- Seals a copper evaporator tube where it passes down through the floor of a chiller's bath. Two per machine, 1,000 a year.
- Datum: the floor's upper face, on the tube's axis.
- Floor: 304 steel, 2 mm thick.
- Tube: 19.05 mm outside, vertical. At one of the two places its first bend begins 8 mm above the floor.
- The tube is lowered in after the tank has been welded, and is brazed from inside the bath before the foam is glued under the floor.
- The tank wall's inner face is 19 mm from the nearer tube's axis.
- Below the floor there are 25 mm of soft foam, then a shelf.
- Glycol-water or ethanol at -30 to 35 °C, about 0.26 m deep; the joint must stay tight for good, also when the pipework below shakes.

Copper cannot simply be TIG-welded to a stainless floor, and brazed straight into it the tube would have a lap of only 2 mm. This sleeve separates the two jobs: it is welded into the floor first, and the tube is brazed into it later.

It is turned from 304 bar, 20 mm long and 22.2 x 1.5 mm. Once welded in, it is reamed to 19.2 mm again, as the weld shrinks the bore, and then passivated. Sawn tube would not do: its wall may be 0.15 mm out, which shifts the bore by 0.3 mm, twice the copper tube's play. The brazed lap is ten times the floor's thickness, which gives π x 19.05 x 20 = 1,200 mm² of joint to resist shaking. The bore of 19.2 mm leaves 0.075 mm round the tube, a gap that draws silver solder in.

The sleeve stands 6 mm above the floor, so the solder can be fed to a visible edge from inside the bath, clear of the weld. It could not stand much higher, as one tube's bend starts at 8 mm. The other 14 mm reach down through the floor into the foam. Its outside stays at least 7.9 mm from the tank wall, which leaves room for both welds.

The model, in CadQuery:

```python
"""Tail sleeve."""

import cadquery as cq

SLEEVE_D, SLEEVE_WALL, SLEEVE_L, SLEEVE_PROUD = 22.2, 1.5, 20, 6

outside = SLEEVE_D
bore = SLEEVE_D - 2 * SLEEVE_WALL
z0 = SLEEVE_PROUD - SLEEVE_L

result = (
    cq.Workplane("XY", origin=(0, 0, z0))
    .circle(outside / 2)
    .circle(bore / 2)
    .extrude(SLEEVE_L)
)
```
